A sprung arm takes up the slack in a robot's rubber track. Two of these parts, one on each side of the track, form the arm. Positions are (x, y) in mm from the pivot.

- Pivot: a fixed 8 mm post at (0, 0).
- Jockey roller: on a rod with M4 end threads at (71, 29).
- Spring: its leg presses on a second such rod at (46, 20), with 1.25 N m about the pivot.
- Guide knob: M3 at (70, 47).
- Stop: a fixed 8 mm post at (32, 0). The arm must swing about 2 degrees toward it and then rest on it.

The arm works in mud and grit. The same part should serve both sides of both tracks, 400 a year in all.

All the interfaces lie in one plane, so a flat plate does the job. I cut it by laser from 3 mm 6061-T6, tumble the edges and powder-coat it. With no bend or countersink it has no hand, and one part fits all four places. The powder, 0.06 mm thick or more, would close the pivot hole from 8.1 to 7.98 mm or less, too small for the 8 mm post, so that hole is reamed back to 8.1 mm after coating.

The load is small: 1.25 N m at 76.7 mm presses the jockey with 16 N, shared by two plates.

The width comes from the stop. The arm's middle line rises at 22.2 degrees from the pivot. A bar 14 mm wide touches the 8 mm post when that line stands at asin(11 / 32) = 20.1 degrees, which gives the 2 degrees of swing. It also leaves 3 mm of metal beside the 8.1 mm pivot hole.

A second bar, 12 mm wide, turns up to the knob. The corners between the two are rounded to 2 mm.

The part in CadQuery (millimetres):

```python
"""Tensioner cheek."""

import math

import cadquery as cq

JOCKEY = (71, 29)
KNOB = (70, 47)
SPRING_ROD = (46, 20)
CHEEK_T = 3
CLEAR = {2: 2.4, 2.5: 2.9, 3: 3.4, 4: 4.5, 5: 5.5, 6: 6.6, 8: 9}


def bar(a, b, width):
    """A round-ended bar from a to b."""
    dx, dy = b[0] - a[0], b[1] - a[1]
    return (
        cq.Workplane("XY")
        .center((a[0] + b[0]) / 2, (a[1] + b[1]) / 2)
        .slot2D(math.hypot(dx, dy) + width, width, math.degrees(math.atan2(dy, dx)))
        .extrude(CHEEK_T)
    )


# The sharp inside corners lie just above the jockey, either side of the knob's bar
corners = cq.selectors.BoxSelector((60, 30, -1), (80, 40, CHEEK_T + 1))

cheek = (
    bar((0, 0), JOCKEY, 14)
    .union(bar(JOCKEY, KNOB, 12))
    .edges("|Z")
    .edges(corners)
    .fillet(2)
)
cheek = (
    cheek.faces(">Z")
    .workplane(origin=(0, 0, 0))
    .pushPoints([(0, 0)])
    .hole(8.1)
    .pushPoints([JOCKEY, SPRING_ROD])
    .hole(CLEAR[4])
    .pushPoints([KNOB])
    .hole(CLEAR[3])
)

result = cheek
```
